Design the bar by which a rider steers a robot quad between fields.

- Datum: the middle of the bar, where two clamps hold it. They are centred 36 mm either side and each is 26 mm wide.
- Clamps, grips, switches and brake lever are made for 22.2 mm round bar.
- Each side needs a straight run for a 120 mm grip at the end, a 46 mm switch unit and a 26 mm lever clamp.
- The hands should be about 350 mm from the middle and 130 to 150 mm above the clamps.
- Load: 300 N from each hand in any direction.
- The whole bar may be 900 mm wide. It lives outdoors.
- Yearly need: 40.

The controls fix the outside at 22.2 mm, so only the wall is free. A hand's 300 N acts 303 mm outside the clamp's edge and bends the bar with 91 N m. With a 2 mm wall the section modulus is 589 mm³, so the stress is 154 MPa, plus 35 MPa of torsion from the 138 mm rise. S355 tube holds that with a good margin.

The bar is bent from one tube, with four bends of 45 mm radius in one plane. The lower bends start 53 mm from the middle, just outside the clamps, which end at 49 mm. The upper bends end at 202 mm. From there to the tip at 412 mm is 210 mm of straight tube, enough for the 192 mm of controls. The grips run parallel to the clamped middle, so they have no sweep; turning the bar in the clamps moves them forward or back to suit the rider.

CAD program (CadQuery, mm):

```python
"""Handlebar."""

import cadquery as cq

BAR_D = 22.2
BAR_WALL = 2
BAR_BEND = 45
BAR_RISE = 138
BAR_X = (75, 180, 412)


def both(half):
    """An outline from its half at +x."""
    return [*half, *((-x, *rest) for x, *rest in half[::-1])]


HANDLEBAR = both([(BAR_X[2], 0, BAR_RISE), (BAR_X[1], 0, BAR_RISE), (BAR_X[0], 0, 0)])

path = cq.Wire.makePolygon([cq.Vector(*p) for p in HANDLEBAR]).fillet(BAR_BEND)

result = (
    cq.Workplane("ZY", origin=HANDLEBAR[0])
    .circle(BAR_D / 2)
    .circle(BAR_D / 2 - BAR_WALL)
    .sweep(path)
)
```
